- A robot's teach pendant lies loose in this holder beside a table, and is lifted out for use.
- Pendant: 300 x 230 mm, 50 mm thick, 1.5 kg. An 11 mm cable leaves one short side, centred 25 mm above its underside.
- Support: a level aluminium strip, 30 mm wide, along one long side. Under it stand two posts, 220 mm apart, with M8 threads upright in the strip's middle. M8 button heads are 14 mm across.
- Everything else hangs free over the floor.
- Load: someone leans on the far edge with 100 N.
- 300 a year, in a dry hall.

The pendant must not slide off when the table is bumped, so I make a shallow tray with a lip all round. It is 5 mm 5052-H32, which folds without cracking and needs no paint.

Inside, the tray is 310 mm long, 5 mm more than the pendant at each end, so that it lies flat between the folds. Across, it is 260 mm: 5 mm of play, the pendant's 230 mm, and a strip for the two screw heads, which stay 3 mm clear of it. Outside that makes 320 x 270 mm. The 9 mm holes are 220 mm apart, 20 mm in from the edge.

The lips are 23 mm high, about the least that 5 mm sheet folds to. The cable's underside passes at 24.5 mm, so they need no notch. They also carry the load: 100 N on the far edge, 235 mm from the strip, bends the tray with 23.5 N m. With both side lips the section sees 15 MPa and is nearly nine times as stiff as flat sheet.

That holds only as far as the strip. Behind its edge the two screws alone hold the tray down, 15 mm back, and there the flat floor bends, about 44 mm of it at each head. This sets the sheet's thickness. In 3 mm sheet a lean in the middle would give some 175 MPa, which is about where 5052-H32 yields. A lean at one corner falls mostly on one screw, with up to twice that, and would leave the floor bent. In 5 mm sheet the lean in the middle gives 64 MPa. Even with the whole 23.5 N m at one screw, the floor sees 23,500 / (44 x 5² / 6) = 128 MPa, under three quarters of what bends it for good.

The model, in OpenSCAD:

```openscad
// Pendant desk.

$fn = 96;

EDGE_BREAK = 0.3;  // of the cut edges that a hand meets, on pieces too large to tumble
STOUT = 40;
// the tray's length, width and height outside, and its sheet's thickness, set by the floor's bending at the screws
DESK_L = 320;
DESK_W = 270;
DESK_H = 23;
DESK_T = 5;
DESK_POSTS = [-95, 125];  // places of the two posts along the strip
CLEAR_M8 = 9;
eps = 0.01;

DESK_SPOTS = [for (x = [1, -1]) [x * (DESK_POSTS[1] - DESK_POSTS[0]) / 2, (DESK_W - STOUT) / 2]];

// Area within a folded sheet's outer outline, moved inwards by inset, up to a height of top.
module trough(width, top, t, inset) {
    hull() {
        for (side = [1, -1])
            translate([side * (width / 2 - 2 * t), 2 * t])
                circle(r = 2 * t - inset);
        translate([-width / 2 + inset, 2 * t])
            square([width - 2 * inset, top - 2 * t]);
    }
}

// Sheet on z = 0, along x, folded up at both sides with an inner radius of t.
module channel(length, width, height, t, edge_break) {
    reach = [-edge_break - eps, eps];  // of the chamfering cutters, from the cut faces

    rotate([90, 0, 90])
        difference() {
            // outside, with its edges broken
            hull() {
                linear_extrude(length - 2 * edge_break, center = true)
                    trough(width, height - edge_break, t, 0);
                linear_extrude(length, center = true)
                    trough(width, height, t, edge_break);
            }

            // inside
            linear_extrude(length + 2 * eps, center = true)
                trough(width, height + eps, t, t);

            // inner edges of the ends
            for (end = [0, 1])
                mirror([0, 0, end])
                    hull()
                        for (d = reach)
                            translate([0, 0, length / 2 + d])
                                linear_extrude(eps)
                                    trough(width, height + eps, t, t - edge_break - d);

            // inner edges of the rims
            linear_extrude(length + 2 * eps, center = true)
                polygon([
                    [-width / 2 + t - edge_break - reach[0], height + reach[0]],
                    [width / 2 - t + edge_break + reach[0], height + reach[0]],
                    [width / 2 - t + edge_break + reach[1], height + reach[1]],
                    [-width / 2 + t - edge_break - reach[1], height + reach[1]]
                ]);
        }
}

difference() {
    union() {
        channel(DESK_L - 4 * DESK_T, DESK_W, DESK_H, DESK_T, EDGE_BREAK);
        rotate([0, 0, 90])
            channel(DESK_W - 4 * DESK_T, DESK_L, DESK_H, DESK_T, EDGE_BREAK);
    }
    for (at = DESK_SPOTS)
        translate([at[0], at[1], -eps])
            cylinder(d = CLEAR_M8, h = DESK_T + 2 * eps);
}
```
